The control console of a therapy frame needs a rigid edge that carries its sheet-metal top and floor and rests on two arms. Needed: 300 a year.

Datum: the console's rear wall, at its middle.
- Arms: centres 377.5 mm to each side, 25 mm wide. Their caps lie behind the wall, from 2 to 54 mm.
- The sheet top lies on this part. The floor comes off for service and is held to this part by five M4 screws: three along the front, 308 mm apart, and one at each side, 50 mm ahead of the wall.
- The electronics need 45 mm of clear height.
- A patient may lean on a front corner with 500 N.
- Corners must be well rounded, since patients stand close to them.
- Width up to 850 mm; depth ahead of the wall up to 185 mm.

One tube bent to a U gives the console its front, both sides and its rounded corners without a joint. The tube is 50 × 25 mm and stands upright, so its height makes the room for the electronics.

The wall can be thin. With 500 N on one corner, 167 mm ahead of the arm's cap, the bending is 500 × 167 / 2,660 mm³ = 31 MPa. A 1.5 mm wall in S235 is enough.

The tube bends the easy way, over its 25 mm side, at 65 mm centre-line radius. The outside corners are then 77.5 mm. The U is 790 mm wide and reaches 165 mm ahead of the wall. Its ends run on 22 mm behind the wall, so that they rest on 20 of the caps' 52 mm.

Five 6 mm holes underneath take blind rivet nuts for the floor, because a 1.5 mm wall holds no useful M4 thread.

The part in CadQuery (millimetres):

```python
"""Console rim."""

import cadquery as cq

SIDES = (-1, 1)  # left and right, as seen from the console's side
RIVET_NUT_D = {4: 6, 5: 7}
TUBE_W, TUBE_D = 50, 25
CONSOLE_W, CONSOLE_DEPTH, CONSOLE_R, CONSOLE_TAIL = 790, 165, 65, 22
RIM_X, RIM_Y = (CONSOLE_W - TUBE_D) / 2, TUBE_D / 2 - CONSOLE_DEPTH
RIM_WALL = 1.5
RIM_SCREWS = [(x, RIM_Y) for x in (-308, 0, 308)] + [(s * RIM_X, -50) for s in SIDES]

rim_path = (
    cq.Workplane("XY")
    .moveTo(-RIM_X, CONSOLE_TAIL)
    .lineTo(-RIM_X, RIM_Y + CONSOLE_R)
    .tangentArcPoint((CONSOLE_R, -CONSOLE_R), relative=True)
    .lineTo(RIM_X - CONSOLE_R, RIM_Y)
    .tangentArcPoint((CONSOLE_R, CONSOLE_R), relative=True)
    .lineTo(RIM_X, CONSOLE_TAIL)
    .wire()
)


def rim_bar(width, depth, radius):
    """A solid bar with rounded corners, bent along the rim."""
    section = cq.Sketch().rect(width, depth).vertices().fillet(radius)
    return (
        cq.Workplane("XZ", origin=(-RIM_X, CONSOLE_TAIL, 0))
        .placeSketch(section)
        .sweep(rim_path)
    )


rim = rim_bar(TUBE_D, TUBE_W, 2 * RIM_WALL).cut(
    rim_bar(TUBE_D - 2 * RIM_WALL, TUBE_W - 2 * RIM_WALL, RIM_WALL)
)

screw_holes = (
    cq.Workplane("XY", origin=(0, 0, -TUBE_W / 2))
    .pushPoints(RIM_SCREWS)
    .circle(RIVET_NUT_D[4] / 2)
    .extrude(RIM_WALL)
)

result = rim.cut(screw_holes)
```
